- Sets how far a small track roller stands off the wall that holds it, in a clean-room telescopic fork.
- Datum: the wall's face; distances are measured away from it.
- The roller's M6 stud passes through the spacer and a 7 mm wall into a nut 5.2 mm high. The stud is 16 mm long from its shoulder.
- That shoulder is 11 mm across and clamps the spacer. The roller's ring, 11 mm wide, begins 0.6 mm beyond it and turns.
- The ring must run wholly on a track whose good surface reaches from 1.8 to 16.5 mm.
- Load: the clamping of the M6 nut, and 220 N across the roller.
- 2,160 a year.

Only the length really needs working out. The ring's near edge lies 0.6 mm plus the spacer's length from the wall, and must be past 1.8 mm, so the spacer is at least 1.2 mm long. The far edge lies at 11.6 mm plus the length and must stay within 16.5 mm, so it is at most 4.9 mm. I take 3 mm, about the middle.

The stud then passes through 3 + 7 + 5.2 = 15.2 mm and fills its nut, with 0.8 mm to spare.

The bore is 6.1 mm, a close fit that keeps the spacer central on the stud. The outside is 9 mm, smaller than the 11 mm shoulder, so it can't touch the turning ring.

It is turned from stainless bar and parted off. Type 303 cuts freely and needs no plating.

CAD program (build123d, mm):

```python
"""Roller spacer."""

from build123d import *

ROLLER_SPACER = (9, 6.1, 3)


def turned(profile, mode=Mode.ADD):
    """Revolves (radius, z) points about z."""
    with BuildSketch(Plane.XZ, mode=Mode.PRIVATE) as section:
        Polygon(*profile, align=None)
    revolve(section.sketch, Axis.Z, mode=mode)


def ring(outer, bore, z0, z1, edge=0.0):
    """(radius, z) points of a ring, its four edges chamfered by edge."""
    a, b = bore / 2, outer / 2
    if not edge:
        return [(a, z0), (b, z0), (b, z1), (a, z1)]
    return [(a + edge, z0), (b - edge, z0), (b, z0 + edge), (b, z1 - edge), (b - edge, z1), (a + edge, z1), (a, z1 - edge), (a, z0 + edge)]


def spacer(outer, bore, length):
    with BuildPart() as part:
        turned(ring(outer, bore, 0, length))
    return part.part


result = spacer(*ROLLER_SPACER)
```
